Inside the end cap of a linear guide, balls of 2.381 mm make two U-turns, one above the other. The cap forms the outer wall; this part is the inner wall of both and feeds them grease. Datum: centre of its seat, on the cap's inner face.

- Seat: half-round, 1.6 mm radius, 8.7 mm high, closed by a flat steel face.
- Peg hole: 1.0 mm diameter, 3.1 mm deep, 0.5 mm off centre towards the return side.
- Turn centres 2.32 mm above and below; ball path radius 2.4 mm, channel 2.7 mm. Each turn tilts 15°, so that the paths lie closer together on the loaded side.
- Grease arrives at the top of the seat, against the steel face, and must reach both turns equally.
- It must not go in upside down, and must stay put before the cap is closed.
- 80,000 a year, in grease at 0 to 60 °C.

Eighty thousand tiny pieces with curved grooves can only sensibly be moulded; PA6 runs well against greased balls. The part is half a cylinder, 1.5 mm in radius and 8.5 mm high, with 0.1 mm of play in its seat. Two ring-shaped grooves continue the cap's 2.7 mm channels and leave an inner radius of 1.05 mm.

A half-round channel, 0.9 mm across, runs down the flat back. From its middle two 0.7 mm outlets branch at 40° up and down towards the loaded side, so both turns get the same path. The steel face closes them, and the tool parts there without side cores.

The 1.05 mm peg grips its 1.0 mm hole. Being 0.5 mm off centre, it fits one way round only. The gate sits on a side flat between the turns, set back 0.45 mm so that its stub touches neither balls nor seat.

The part in FreeCAD (millimetres):

```python
"""Return guide. The inner wall of two turns. Its peg is pressed into the cap, and is off centre so that it fits one way round only."""

import FreeCAD as App
import Part
from FreeCAD import Vector
from math import cos, radians

RIM_BREAK = 0.15  # chamfer on the peg's tip
BALL_X, ROW_RISE = 16.6, 1.7
TURN_R, TURN_TILT, RETURN_D = 2.4, 15, 2.7
GUIDE_R, GUIDE_L = 1.5, 8.5
PEG_X, PEG_D, PEG_L, PEG_GRIP = 0.5, 1, 2.8, 0.05
GUIDE_DUCT, OUTLET_D, OUTLET_ANGLE = 0.9, 0.7, 40
GATE_ROOM = 0.45  # for the stub of the gate
SIDES = (1, -1)
GUIDE_X = BALL_X + TURN_R * cos(radians(TURN_TILT))
TURNS = [
    App.Placement(Vector(BALL_X - GUIDE_X, 0, row * ROW_RISE), App.Rotation(Vector(0, 1, 0), -row * TURN_TILT))
    * App.Placement(Vector(TURN_R, 0, 0), App.Rotation())
    for row in SIDES
]


def guide_ducts():
    """Grease runs down a return guide's hollow back to its middle, and from there equally far to each turn."""
    duct = Part.makeCylinder(GUIDE_DUCT / 2, GUIDE_L, Vector(0, 0, -GUIDE_L / 2))
    outlets = []
    for row in SIDES:
        direction = App.Rotation(Vector(0, 1, 0), row * OUTLET_ANGLE - 90).multVec(Vector(0, 0, 1))
        outlets.append(Part.makeCylinder(OUTLET_D / 2, TURN_R, Vector(0, 0, 0), direction))
    return duct.multiFuse(outlets)


guide = Part.makeCylinder(GUIDE_R, GUIDE_L, Vector(0, 0, -GUIDE_L / 2))
for turn in TURNS:
    guide = guide.cut(Part.makeTorus(TURN_R, RETURN_D / 2).transformed(turn.toMatrix()))
guide = guide.cut(guide_ducts())

# flat for the gate
half = Part.makeBox(
    3 * GUIDE_R - GATE_ROOM, 2 * GUIDE_R, 2 * GUIDE_L,
    Vector(-2 * GUIDE_R, -2 * GUIDE_R, -GUIDE_L),
)
guide = guide.common(half)

peg = Part.makeCylinder(
    (PEG_D + PEG_GRIP) / 2, PEG_L - GUIDE_DUCT, Vector(PEG_X, -PEG_L, 0), Vector(0, 1, 0)
)
tip = [e for e in peg.Edges if abs(e.CenterOfMass.y + PEG_L) < 1e-4]
peg = peg.makeChamfer(RIM_BREAK, tip)

result = guide.fuse(peg).removeSplitter()
Part.show(result)
```
